One brace per easel, 20,000 a year: it locks the rear leg of a child's folding chalkboard easel open, against both spreading and closing, and an adult lifts it out by hand to fold.

Datum: the middle of its hinge line, which runs sideways between the two front legs.

- Each front leg has a blind hole, 5.5 mm across, on that line. It starts at the leg's inner face, 74 mm from the middle, and ends 97 mm out. The brace must turn freely there and never come out.
- The rear leg is 30 mm wide and swings on the middle line. Across its back is a slot 6 mm wide with a round floor, whose centre is 203.4 mm from the hinge line when locked.
- The brace has to drop in by its own weight, and swing up about 97° without touching the rear leg's sides.

In use it is pulled with 52 N. A shove on the locked foot pushes it with about 310 N. Dry rooms; children can reach it.

A single bent wire can be hinge, strut and latch at once. I take 5 mm carbon steel wire (C45), which turns in the 5.5 mm holes and drops into the 6 mm slot, and bend it into a flat V that straddles the rear leg.

The nose is 45 mm wide, so the limbs pass outside the 30 mm leg. They open to 129 mm at the hinge, inside the front legs. There the wire turns outward, and the bend finishes at the leg's face, so about 22 mm of straight wire lies in each hole. The ends are 192 mm apart, 1 mm short of each hole's floor, because bent wire won't hold its width exactly.

Taking each half as a free crank, the 52 N pull gives at most 26 x 81 / 12.3 = 171 MPa, which is safe. Under the 310 N shove much depends on how firmly the holes hold the ends, so that goes to the first samples.

All four bends lie in one plane at 12 mm radius, for one bending tool. The ends are chamfered 0.5 mm to enter the holes, and the wire is zinc plated.

The part in CadQuery (millimetres):

```python
"""Brace. Origin in the middle of its hinge line; the nose lies toward -y."""

from math import radians, sin
import cadquery as cq

OPENING = 36  # rear leg, from the frame
REAR_T = 25  # rear leg, deeper because the brace's slot is cut into it
PIVOT_DROP = 88  # below the apex
HEEL_R = 8  # pivot to the rear leg's front face and to its bevel, which stands parallel to the board when open
WIRE_D, WIRE_BEND_R, WIRE_CHAMFER = 5, 12, 0.5
BRACE_DROP = 290  # its hinge, below the apex
BRACE_ANGLE = 40  # to the rear leg
BRACE_W, BRACE_KNEES, BRACE_NOSE = 192, 129, 45  # across its ends, at the wide end of the V, at the narrow end
SLOT_SINK = 5  # middle of the wire, under the leg's back
brace_angle = radians(BRACE_ANGLE)
REAR_BACK = REAR_T - HEEL_R  # pivot to the rear leg's back
BRACE_HINGE_Y = -(BRACE_DROP - PIVOT_DROP) * sin(radians(OPENING))
BRACE_L = (REAR_BACK - SLOT_SINK - BRACE_HINGE_Y) / sin(brace_angle)
BRACE_HALF = [(BRACE_NOSE / 2, -BRACE_L), (BRACE_KNEES / 2, 0), (BRACE_W / 2, 0)]
BRACE_LINE = [(-x, y) for x, y in reversed(BRACE_HALF)] + BRACE_HALF

path = cq.Wire.makePolygon([cq.Vector(x, y, 0) for x, y in BRACE_LINE]).fillet(WIRE_BEND_R)

brace = (
    cq.Workplane("YZ", origin=(-BRACE_W / 2, 0, 0))
    .circle(WIRE_D / 2)
    .sweep(path)
    .faces("|X")
    .edges()
    .chamfer(WIRE_CHAMFER)
)

result = brace
```
